This cover closes the wheel opening in the robot's right flank and carries its side lights. Datum: the floor under the robot's centre, x along the cover from its middle, y outward, z up.

The opening spans about ±153 mm at z 40 and ±75 mm at z 221, in a curved base wall. Lap its edges. In plan the wall's outside is the oval |X/269|^2.4 + |Y/246|^2.4 = 1 at z 192, with X along the robot and Y across it, and lies 3.5 mm further out at z 40. The oval's middle is 11 mm ahead of the robot's centre, and the cover's y points 8° rearward of straight sideways. Another cover begins at z 222. The tyre stands slightly askew to the cover and comes out to y 232.

A steel plate with its outer face at y 236 has 3.9 mm holes at (±45, 190) and (0, 110), for 3.5 mm tapping screws from inside. Two light boards at y 226 have holes at (±74, 134) and (±94, 88), for 2.9 mm screws. Each light guide shows through an opening with corners (143, 56), (87, 182), (79, 178), (99, 132), (94, 116), (121, 56), and its mirror image. Guides are bonded from behind.

Trolleys and mops hit it. Keep y under 280. 1,000 a year.

No screw should show on a face that is knocked and wiped, so every screw enters a moulded boss from behind. That and the curved shape make it an injection moulding, in flame-retardant ABS, painted.

The outline is a trapezoid, ±160 mm at the foot and ±80 mm at the top, so it laps the opening's slanted edges and ends 1 mm below the cover above. Its rim stops about 1 mm short of the base wall, which keeps the paint from rubbing.

The face is part of a cone of 385 mm radius, with its crown at y 259. The curve stiffens the 3.5 mm wall and leaves about 20 mm to the tyre. A 1.6 mm chamfer round the face blunts its edge. It does not turn every trolley aside: the front flank stands about 10 mm off the base wall, and a corner that slides along the wall can catch on it. That flank must change: it should rise from the wall at 45°, its rim up to 10 mm further forward, so that the corner slides over it.

Three 7 mm bosses reach the steel plate, and four 6 mm ones carry the light boards. The flanks lean 1.5° so that the cover leaves its tool.

The model, in build123d:

```python
"""Wheel cover right.

The finished part lies half a turn about z from the brief's datum: outward is -y, and +x points to the robot's front.
Up to the last step, which mirrors it, the front is at -x.
"""

import math
from functools import cache
from build123d import *

WALL = 3
DRAFT = math.tan(math.radians(1.5))
BOSS_D, PILOT_D = 7, 2.8  # for 3.5 tapping screws
SMALL_BOSS_D, SMALL_PILOT_D = 6, 2.3  # for 2.9 tapping screws
BASE_FRONT, BASE_REAR, BASE_HALF, BASE_FULLNESS = -280, 258, 246, 2.4  # the base wall's plan at z 192, from the robot's centre
BASE_FLARE = 3.5  # wider at the foot
FOOT_Z = 40
SLOT_Z = 192
WHEEL_COVER_TURN = 8  # the covers sit a little behind the widest place
WHEEL_COVER_Y, WHEEL_COVER_R = 259, 385  # crown at the foot; radius in plan
WHEEL_COVER = [(-160, FOOT_Z, 3), (160, FOOT_Z, 3), (80, 221, 22), (-80, 221, 22)]
LIGHT_STRIP = [(143, 56, 2), (87, 182, 2), (79, 178, 2), (99, 132, 2), (94, 116, 3), (121, 56, 3)]
WHEEL_PLATE_Y, SIDE_LIGHT_Y = 236, 226
WHEEL_COVER_BOSSES = [(-45, 190), (45, 190), (0, 110)]
SIDE_LIGHT_AT, SIDE_LIGHT_LEAN, SIDE_LIGHT_HOLES = (95, 116), 24, [(-12, -25), (-12, 25)]
SIDES = (-1, 1)


def sin(degrees):
    return math.sin(math.radians(degrees))


def cos(degrees):
    return math.cos(math.radians(degrees))


def tan(degrees):
    return math.tan(math.radians(degrees))


def corners_of(outline):
    """Each corner (u, v, radius) of an outline with the directions of the sides that meet there."""
    points = [Vector(p[0], p[1]) for p in outline]
    for k, p in enumerate(points):
        yield p, (p - points[k - 1]).normalized(), (points[(k + 1) % len(points)] - p).normalized(), (*outline[k], 0)[2]


def rounded(outline):
    """The face inside an outline, its corners rounded."""
    arcs, edges = [], []
    for p, a, b, r in corners_of(outline):
        half = a.get_angle(b) / 2
        arcs.append((p - a * r * tan(half), p + (b - a).normalized() * r * (1 / cos(half) - 1), p + b * r * tan(half)) if r else (p,))
    for arc, following in zip(arcs, arcs[1:] + arcs[:1]):
        if len(arc) > 1:
            edges.append(Edge.make_three_point_arc(*arc))
        if (following[0] - arc[-1]).length > 1e-5:
            edges.append(Edge.make_line(arc[-1], following[0]))
    return Face(Wire(edges))


def grown(outline, by):
    """The outline with every side moved outward."""
    hand = math.copysign(1, sum(p[0] * q[1] - q[0] * p[1] for p, q in zip(outline, outline[1:] + outline[:1])))
    moved = []
    for p, a, b, r in corners_of(outline):
        q = p + Vector(a.Y + b.Y, -a.X - b.X) * hand * by / (1 + a.dot(b))
        moved.append((q.X, q.Y, r and max(r + by * hand * math.copysign(1, a.cross(b).Z), 0.6)))
    return moved


def tapered(plane, outline, *levels):
    """A drafted prism through levels (height over the plane, growth of the outline)."""
    return Solid.make_loft([plane.offset(h) * rounded(grown(outline, by)).outer_wire() for h, by in levels], ruled=True)


def peg(at, way, d, length, draft=0.0):
    """A round pin from a point, d across there and widening by its draft."""
    plane = Plane(at, z_dir=way)
    return Solid.make_cone(d / 2, d / 2 + draft * length, length, plane) if draft else Solid.make_cylinder(d / 2, length, plane)


def boss(at, way, length, d=BOSS_D, pilot=PILOT_D, depth=22):
    """A screw boss with its cored pilot hole, from its seat toward the wall."""
    return peg(at, way, d, length, DRAFT / 2) - peg(at, way, pilot, depth, -DRAFT / 2.5)


def oval(ahead, half, fullness, turn):
    """The point of a full oval at an angle from its long axis."""
    r = (abs(cos(turn)) ** fullness + abs(sin(turn)) ** fullness) ** (-1 / fullness)
    return ahead * r * cos(turn), half * r * sin(turn)


def base_plan(z, inset):
    """The base's outline; it starts at the back."""
    middle, ahead = (BASE_FRONT + BASE_REAR) / 2, (BASE_REAR - BASE_FRONT) / 2
    points = [oval(ahead - inset, BASE_HALF - inset, BASE_FULLNESS, turn) for turn in range(0, 360, 20)]
    return Wire([Edge.make_spline([Vector(middle + x, y, z) for x, y in points], periodic=True, parameters=list(range(len(points) + 1)))])


def flare(z, inset=0):
    """A level on the lower covers' leaning wall."""
    return z, inset - BASE_FLARE * (SLOT_Z - z) / (SLOT_Z - FOOT_Z)


def moulding(outside, room):
    with BuildPart() as piece:
        add(outside)
        add(room, mode=Mode.SUBTRACT)
    return piece.part


SIDE_LIGHT_PLANES = [Plane((s * SIDE_LIGHT_AT[0], -SIDE_LIGHT_Y, SIDE_LIGHT_AT[1]), (s * cos(SIDE_LIGHT_LEAN), 0, sin(SIDE_LIGHT_LEAN)), (0, -1, 0)) for s in SIDES]
WHEEL_COVER_PLACES = [Rot(0, 0, WHEEL_COVER_TURN), Rot(0, 0, 180 - WHEEL_COVER_TURN)]


def wheel_cover_crown(inset):
    """The wheel cover's face: a cone that leans like the base's wall."""
    lean = BASE_FLARE / (SLOT_Z - FOOT_Z)
    plane = Plane((0, WHEEL_COVER_R - WHEEL_COVER_Y, 0), (0, 1, 0), (0, 0, 1))
    return Solid.make_cone(WHEEL_COVER_R - inset + lean * FOOT_Z, WHEEL_COVER_R - inset - lean * (260 - FOOT_Z), 260, plane)


def light_strip(side):
    return tapered(Plane.XZ, [(side * x, z, r) for x, z, r in LIGHT_STRIP], (215, -0.5), (270, 0.5))


@cache
def wheel_cover_outside():
    with BuildPart() as cover:
        add(tapered(Plane.XZ, WHEEL_COVER, (200, 1), (275, -1)))
        add(wheel_cover_crown(0), mode=Mode.INTERSECT)
        chamfer(cover.faces().sort_by(Axis.Y)[0:3].sort_by(SortBy.AREA)[-1].edges(), 1.6)
        add([light_strip(side) for side in SIDES], mode=Mode.SUBTRACT)
    return cover.part


@cache
def wheel_cover_room():
    _, (foot_x, foot_z, _), (top_x, top_z, _), _ = WHEEL_COVER
    wall = WHEEL_COVER_PLACES[0].inverse() * base_plan(0, 0)
    facets = [tuple(wall @ (k / 60))[:2] for k in range(60)]
    open_foot = [(s * (foot_x + (foot_x - top_x) * foot_z / (top_z - foot_z)), 0, 0) for s in SIDES] + WHEEL_COVER[2:]
    with BuildPart() as room:
        add(wheel_cover_crown(WALL + 0.5))
        add(tapered(Plane.XZ, open_foot, (190, 1.3 - WALL), (275, -1 - WALL)), mode=Mode.INTERSECT)
        add(tapered(Plane.XY, facets, *((z, 1 - flare(z)[1]) for z in (0, 260))))  # the rim returns to the base's wall
        add([boss((x, -WHEEL_PLATE_Y, z), (0, -1, 0), 30) for x, z in WHEEL_COVER_BOSSES], mode=Mode.SUBTRACT)
        add([boss(plane.from_local_coords(p), (0, -1, 0), 30, SMALL_BOSS_D, SMALL_PILOT_D) for plane in SIDE_LIGHT_PLANES for p in SIDE_LIGHT_HOLES], mode=Mode.SUBTRACT)
    return room.part


def make_wheel_cover_left():
    return moulding(wheel_cover_outside(), wheel_cover_room())


part = make_wheel_cover_left()
about = Plane.YZ

with BuildPart() as piece:
    add(part)
    mirror(about=about, mode=Mode.REPLACE)

result = piece.part
```
